- Job: the face of a bedside handset, carrying a touch display and two keys.
- Datum: centre of the joint plane with the back half; z toward the user.
- Back half: 78 × 148 mm, 9 mm corners, top arched by 3 mm, 2 mm walls. A circuit board 66 mm wide lies in it, up to the joint.
- Display: 62 × 104 × 4 mm, with touch glass 53 × 94 mm standing 1.5 mm proud; centre at y = 9.
- Keys: caps 24 × 14 × 1.2 mm at (±13.5, -54), with bodies 18 × 9 × 8 mm behind.
- Four 2.2 mm tapping screws from behind at (±28, ±64.5), reaching 5.5 mm past the joint.
- Lead: 7 mm neck at the bottom edge's middle, centred on the joint.
- A holding bracket leaves 13.8 mm in front of the joint.
- Wiped daily. 150 a year.

Windows, recesses and bosses in one thin part would need a costly mould, so at 150 a year it is powder-printed in PA12 and painted. It is 13 mm deep with a 2 mm face.

The window is 54 × 95 mm, 0.5 mm clear of the glass all round; the display's wider body is glued behind it. Each key has an 18.6 × 9.6 mm opening for its body and a recess 0.6 mm deep for its cap, so half the cap's height stands proud.

Four 5.6 mm bosses run from the joint into the face. Their 1.7 mm pilot holes are 8 mm deep, beyond the screws' 5.5 mm.

Two tongues on each long side reach 2.5 mm into the back half, 0.3 mm clear of its wall, and line up the joint. They stay outside the board's edge. Above the screen the face is flat: nothing has to sit there or work through it, and on a face wiped daily a recess would only gather dirt.

The part in build123d (millimetres):

```python
"""Handset front. z = 0 is the back of the closed handset; the joint plane lies at z = 11."""

from build123d import *

UP = (Align.CENTER, Align.CENTER, Align.MIN)
SIDES = (-1, 1)
CORNERS = ((-1, -1), (1, -1), (1, 1), (-1, 1))


def grid(dx, dy, centre=(0, 0)):
    return [(centre[0] + a * dx, centre[1] + b * dy) for a, b in CORNERS]


HAND_W, HAND_H, HAND_T, HAND_R, HAND_ARCH, HAND_EDGE, HAND_WALL, HAND_SPLIT = 78, 148, 24, 9, 3, 4, 2, 11
SCREEN, SCREEN_Y = (54, 95), 9
KEY, KEY_X, KEY_Y = (24, 14), 13.5, -54
KEY_BODY = (18, 9, 8)
HAND_SCREWS = grid(28, 64.5)
RELIEF_NECK = 7


def handset_body(inset=0):
    w, h = HAND_W / 2 - inset, HAND_H / 2 - inset
    with BuildPart() as body:
        with BuildSketch(Plane.XY.offset(inset)) as outline:
            with BuildLine():
                Polyline((-w, h - HAND_ARCH), (-w, -h), (w, -h), (w, h - HAND_ARCH))
                ThreePointArc((w, h - HAND_ARCH), (0, h), (-w, h - HAND_ARCH))
            make_face()
            fillet(outline.vertices(), HAND_R - inset)
        extrude(amount=HAND_T - 2 * inset)
        for face in (0, -1):
            fillet(body.faces().sort_by(Axis.Z)[face].edges(), HAND_EDGE - inset)
    return body.part


def handset_half(keep):
    with BuildPart() as half:
        add(handset_body())
        add(handset_body(HAND_WALL), mode=Mode.SUBTRACT)
        with Locations(Pos(0, -HAND_H / 2, HAND_SPLIT) * Rot(90, 0, 0)):
            Cylinder(RELIEF_NECK / 2 + 0.1, 4 * HAND_WALL, mode=Mode.SUBTRACT)
        split(bisect_by=Plane.XY.offset(HAND_SPLIT), keep=keep)
    return half.part


with BuildPart() as front:
    add(handset_half(Keep.TOP))
    with Locations(*[(x, y, HAND_SPLIT) for x, y in HAND_SCREWS]):
        Cylinder(2.8, HAND_T - HAND_SPLIT - 1, align=UP)
        Cylinder(0.85, 8, align=UP, mode=Mode.SUBTRACT)
    with Locations(*[(side * (HAND_W / 2 - HAND_WALL - 0.9), y, HAND_SPLIT - 2.5) for side in SIDES for y in (-40, 40)]):
        Box(1.2, 16, 5, align=UP)  # tongues that locate the back
    with Locations(*[(side * (HAND_W / 2 - HAND_WALL - 0.5), y, HAND_SPLIT + 0.3) for side in SIDES for y in (-40, 40)]):
        Box(2, 16, 4, align=UP)
    with BuildSketch(Plane.XY.offset(HAND_T)):
        with Locations((0, SCREEN_Y)):
            RectangleRounded(*SCREEN, 1)
        with Locations(*[(side * KEY_X, KEY_Y) for side in SIDES]):
            RectangleRounded(KEY_BODY[0] + 0.6, KEY_BODY[1] + 0.6, 0.5)
    extrude(amount=-HAND_WALL, mode=Mode.SUBTRACT)
    with BuildSketch(Plane.XY.offset(HAND_T)):
        with Locations(*[(side * KEY_X, KEY_Y) for side in SIDES]):
            RectangleRounded(KEY[0] + 0.6, KEY[1] + 0.6, 2.3)
    extrude(amount=-0.6, mode=Mode.SUBTRACT)

result = front.part
```
